A small indoor robot has a rocking front axle, whose housing is a box open at the top, and this part closes it over the motor leads. Measured from the middle of the opening, the housing is 76 x 114 mm outside with 3 mm corners, and its walls are 2.5 mm thick. Four round bosses of 8 mm, flush with the rim, stand at ±33 mm along the short side and ±38 mm along the long one, with pilots for 2.9 mm thread-forming screws. Against the outside of each short side lies a motor plate, which stands 6 mm above the rim over the middle 32 mm; the two plates are 114 mm apart and stay on when the cover comes off. The axle swings 2 degrees each way, the part bears only its own weight and handling, and it must come off for service; ten are needed a year.

With no load to carry, this can be a plain plate, 2 mm thick. It follows the housing's outline, so that no edge stands out, but is 113 mm long, which leaves 0.5 mm to the motor plate at each end. At the housing's full 114 mm it would have no play between the motor plates, and a cover that is sintered slightly long would jam there. I sinter it from PA12: ten a year pay for no mould, and the lips come with the plate.

Four lips, 2 mm thick and 3 mm deep, drop inside the walls with 0.3 mm of play. They hold the cover roughly in place until the screws are in. The screws then centre it more closely, as their 3.3 mm holes leave a 2.9 mm screw 0.2 mm each way.

The lips don't run round the corners. Along the long sides they end at ±28 mm, 6 mm short of the screw bosses, and along the short ones at ±22 mm. The plate lies flat on rim and bosses together, so tightening the screws doesn't bend it.

CAD program (CadQuery, mm):

```python
"""Axle cover."""

import cadquery as cq

CLEAR = {2: 2.4, 2.2: 2.6, 2.5: 2.9, 2.9: 3.3, 3: 3.4, 4: 4.5}
BODY_WALL = 2.5
BODY_Y = 57
AXLE_HALF = 38
AXLE_COVER_T = 2
AXLE_COVER_PLAY = 0.5  # to the motor plate at each end
AXLE_SCREWS = [(x, y) for x in (5 - AXLE_HALF, AXLE_HALF - 5) for y in (-38, 38)]
BOTH = (-1, 1)

cover = (
    cq.Workplane("XY")
    .rect(2 * AXLE_HALF, 2 * (BODY_Y - AXLE_COVER_PLAY))
    .extrude(AXLE_COVER_T)
    .edges("|Z")
    .fillet(3)
    .faces(">Z")
    .workplane(origin=(0, 0, AXLE_COVER_T))
    .pushPoints(AXLE_SCREWS)
    .hole(CLEAR[2.9])
)

# locating lips
x, y = AXLE_HALF - BODY_WALL - 0.3, BODY_Y - BODY_WALL - 0.3
side_lips = cq.Workplane("XY").pushPoints([(s * (x - 1), 0) for s in BOTH]).rect(2, 56).extrude(-3)
end_lips = cq.Workplane("XY").pushPoints([(0, s * (y - 1)) for s in BOTH]).rect(44, 2).extrude(-3)

result = cover.union(side_lips).union(end_lips)
```
